On each side of a test rover, an unsteered wheel leg must be joined to its suspension upright, and the joint also forms the back of a small electronics box; two a year are needed, one drawing for left and right. Heights are from the leg's top and depths from the wheel's middle plane, inboard: the leg's top is 70 mm wide, from 56 to 78 mm deep, with M8 threads 22 mm and dowels 7 mm to each side at 68 mm; the upright's face is at 60 mm depth and starts 27 mm up, with M8 holes 27 mm to each side and 6 mm dowels on the middle line, 38 and 108 mm up. A 24 mm nut stands 9 mm out of that face, 20 mm to one side and 65 mm up, and on that side the upright has no lower M8 hole. A circuit board needs four M3 threads on 68 by 24 mm round the same height, the box is 126 mm wide and 140 mm high inside, and the wheel pushes lengthwise with 920 N at the ground, 420 mm below the leg's top.

The leg ends below the upright and the box stands in front of it, so the piece is an angle: an upright plate 12 mm thick with a foot that reaches back under the upright. It is milled from one piece of 6061-T6, 30 mm deep.

The foot is 22 mm thick, which leaves 5 mm under the upright. Its M8 heads are sunk 9 mm to stay out of that gap.

The wheel's push turns the plate on the upright by 920 N × 493 mm = 454 N m. If the dowels, 70 mm apart, carried it all, the lower one would take 454 / 0.07 + 920 / 2 = 6.9 kN, or about 116 MPa over 10 mm of plate. Friction under the M8 screws takes part of that.

The nut needs a 26 mm hole. There is one on each side, so the same plate fits left and right. For the same reason it has four M8 threads for the upright, of which three are used. The board stands on spacers screwed into the plate, and M3 threads in the edges hold the box's sheets.

The model, in CadQuery:

```python
"""Middle plate. z = 0 is the leg's top, y = 0 the wheel's middle plane; inboard is toward -y."""

import math
import cadquery as cq

SIDES = (-1, 1)
BEAM_Z = 485
PIN_INSET = 20  # the nut lies this far from the upright's middle line
PITCH = {3: 0.5, 4: 0.7, 5: 0.8, 6: 1, 8: 1.25, 10: 1.5, 12: 1.5, 15: 1, 20: 1.5}  # ISO 261; fine from M12 on
CLEAR = {3: 3.4, 4: 4.5, 5: 5.5, 6: 6.6, 8: 9}  # ISO 273
SPOT = {3: 6.5, 4: 8, 5: 10, 6: 11, 8: 14}  # counterbores for ISO 4762
DRILL_POINT = 140
LEG_FACE = -56
LEG_T = 22
LEG_TOP = 420
LEG_TOP_W = 70
LEG_BOLT_X = 22
LEG_DOWEL_X = 7
LEG_BOLT_Y = -68
ARM_TOP = 442
HOUSING_BACK = -60
BOX_T = 2
ROOF_T = 3
MID_W = 130
MID_TOP = 563
MID_PLATE_T = 12
MID_EDGE_SCREW = 52
MID_SIDE_SCREWS = (440, 540)
TOWER_BOLT_X = 27
TOWER_BOLT_Z = (-27, 43)
NUT_HOLE = 26
MOTOR_BOARD_HOLES = (68, 24)
TOWER_BOLTS, TOWER_DOWELS = [(s * TOWER_BOLT_X, z) for z in TOWER_BOLT_Z for s in SIDES], [(0, z) for z in TOWER_BOLT_Z]


def block(x, y, z):
    """A box between pairs of coordinates."""
    return cq.Workplane("XY", origin=(x[0], y[0], z[0])).box(x[1] - x[0], y[1] - y[0], z[1] - z[0], centered=False)


def tapped(places, m, depth):
    """Blind threads, drilled two pitches deeper."""
    r = (m - PITCH[m]) / 2
    drill = depth + 2 * PITCH[m]
    tip = drill + r / math.tan(math.radians(DRILL_POINT / 2))
    tool = (
        cq.Workplane("XZ")
        .polyline([(0, 0), (m / 2, 0), (m / 2, -depth), (r, -depth), (r, -drill), (0, -tip)])
        .close()
        .revolve(360, (0, 0), (0, 1))
        .val()
    )
    return places.eachpoint(lambda loc: tool.moved(loc), useLocalCoordinates=True)


MID_EDGE_Y, MID_FACE = HOUSING_BACK + MID_PLATE_T / 2, HOUSING_BACK + MID_PLATE_T

w, top, foot = MID_W / 2 - BOX_T, MID_TOP - ROOF_T - LEG_TOP, ARM_TOP - LEG_TOP
plate = block((-w, w), (HOUSING_BACK, MID_FACE), (0, top)).union(
    block((-LEG_TOP_W / 2, LEG_TOP_W / 2), (LEG_FACE - LEG_T, HOUSING_BACK), (0, foot))
)

# Two M8 and two dowels hold the leg under the plate.
plate = (
    plate.copyWorkplane(cq.Workplane("XY", origin=(0, LEG_BOLT_Y, foot)))
    .pushPoints([(s * LEG_BOLT_X, 0) for s in SIDES])
    .cboreHole(CLEAR[8], SPOT[8], 9)
    .pushPoints([(s * LEG_DOWEL_X, 0) for s in SIDES])
    .hole(6)
)

plate = (
    plate.copyWorkplane(cq.Workplane("XZ", origin=(0, HOUSING_BACK, BEAM_Z - LEG_TOP)))
    .pushPoints(TOWER_BOLTS)
    .hole(8)
    .pushPoints(TOWER_DOWELS)
    .hole(6)
    .pushPoints([(s * PIN_INSET, 0) for s in SIDES])
    .hole(NUT_HOLE)
)

board = cq.Workplane("ZX", origin=(0, MID_FACE, BEAM_Z - LEG_TOP))
plate = plate.cut(tapped(board.rarray(MOTOR_BOARD_HOLES[1], MOTOR_BOARD_HOLES[0], 2, 2), 3, 7))

edge_screws = [(s * MID_EDGE_SCREW, 0) for s in SIDES]
for z, up in ((top, 1), (0, -1)):
    edge = cq.Workplane(cq.Plane((0, MID_EDGE_Y, z), (1, 0, 0), (0, 0, up)))
    plate = plate.cut(tapped(edge.pushPoints(edge_screws), 3, 7))
for s in SIDES:
    side = cq.Workplane(cq.Plane((s * w, MID_EDGE_Y, 0), (0, 0, 1), (s, 0, 0)))
    plate = plate.cut(tapped(side.pushPoints([(z - LEG_TOP, 0) for z in MID_SIDE_SCREWS]), 3, 7))

result = plate
```
